Each paw of a toy robot dog has a hard, smooth heel that slides and, ahead of it, this piece, which must grip wood, tile and lino so that the dog shuffles along as its legs rock. It sits under a flat ABS sole plate 1.5 mm thick, which may be pierced and has 3 mm free above it, save for a rib of the paw, 1.2 mm thick, that stands on its middle line from 15 mm ahead of the ankle's axis forward; measured from the ankle's axis, the paw's underside reaches 23 mm forward and 15 mm to each side, and the heel takes up the room from 6 mm ahead rearward and touches the floor 2.5 mm below the plate. The dog weighs about 4 N, a child may pull at the piece with 70 N, and with four paws to a dog the need is 800,000 a year.

Grip calls for a soft material and a broad contact, so the pad is TPE with a three-lobed outline, 15 mm long and 27 mm wide. It is 2.5 mm thick, level with the heel, so a flat paw rests on both. The edge draws in by 1.3 mm toward the floor in a rounded curve, which lets the paw roll onto the toe without catching.

Glue alone is a poor hold for a soft piece that children pick at. The pad is therefore moulded directly on the sole plate. The TPE flows through two 3.6 mm holes and forms a 6 mm head, 1.5 mm thick, above each. The weakest section is the stems. A child picks at one lobe, so one stem may take nearly the whole pull: 70 N over 10 mm² is 6.9 MPa. A TPE of Shore 90 A tears at about 10 MPa, so the stem should bear it, but it stretches a good deal, and the head, which overlaps the plate by only 1.2 mm all round, could then slip through its hole. The TPE must therefore be a grade that bonds to ABS, and the first mouldings need a pull of 70 N at an outer lobe. If a head slips, both must grow to 8 mm across and 2.5 mm thick, for which there is room.

Moulding in place also saves an assembly step on 800,000 pieces. The two stems stand 13 mm apart, so the pad can't turn.

The model, in CadQuery:

```python
"""Toe pad. Soft, so that the toe grips where the heel slides. It is moulded on the sole, and keyed through it by two heads."""

import math
import cadquery as cq

PAW_LEVELS = ((0, 0, 1), (-0.5, 0.3, 1), (-3, 0.76, 1), (-8.5, 1.05, 1), (-13, 1, 1), (-15.5, 1, 0.89))  # z, share of the toes, size
PAW_HEIGHT = 18
SOLE_T = 1.5
TOE_PAD = ((-22, 0), (-21, 2.6), (-18.6, 5.8), (-17.6, 9.4), (-15.2, 12.7), (-11, 13.4), (-7.6, 12), (-6.8, 6), (-6.8, 0))
TOE_STEMS, TOE_STEM_D, TOE_HEAD = ((-12.5, 6.5), (-12.5, -6.5)), 3.6, (6, 1.5)
SOLE_Z = PAW_LEVELS[-1][0]
Z = cq.Vector(0, 0, 1)


def loop(points):
    return cq.Wire.assembleEdges([cq.Edge.makeSpline(points, periodic=True, parameters=list(range(len(points) + 1)))])


def both_sides(half):
    """A whole outline from its half, which starts and ends on the x axis."""
    return [*half, *[(x, -y) for x, y in half[-2:0:-1]]]


def grown(points, by):
    """An outline's points moved outward."""
    ring = [cq.Vector(p) for p in points]
    turn = math.copysign(1, sum(a.cross(b).z for a, b in zip(ring, ring[1:] + ring[:1])))
    ways = [(b - p).normalized() + (p - a).normalized() for a, p, b in zip(ring[-1:] + ring, ring, ring[1:] + ring[:1])]
    return [p + way.normalized().cross(Z) * (by * turn) for p, way in zip(ring, ways)]


rise = PAW_HEIGHT + SOLE_Z
levels = ((0, 0), (0.4, -0.05), (0.7, -0.3), (0.9, -0.7), (1, -1.3))
toe = cq.Workplane(
    obj=cq.Solid.makeLoft([loop([p + Z * (SOLE_Z - rise * share) for p in grown(both_sides(TOE_PAD), by)]) for share, by in levels])
)

head_d, head_t = TOE_HEAD
head_z = SOLE_Z + SOLE_T
key = (
    cq.Workplane("XZ")
    .polyline([
        (0, SOLE_Z - 0.5),
        (TOE_STEM_D / 2, SOLE_Z - 0.5),
        (TOE_STEM_D / 2, head_z),
        (head_d / 2, head_z),
        (head_d / 2 - head_t * math.tan(math.radians(10)), head_z + head_t),
        (0, head_z + head_t),
    ])
    .close()
    .revolve(360, (0, 0), (0, 1))
)
for x, y in TOE_STEMS:
    toe = toe.union(key.translate((x, y, 0)))

result = toe
```
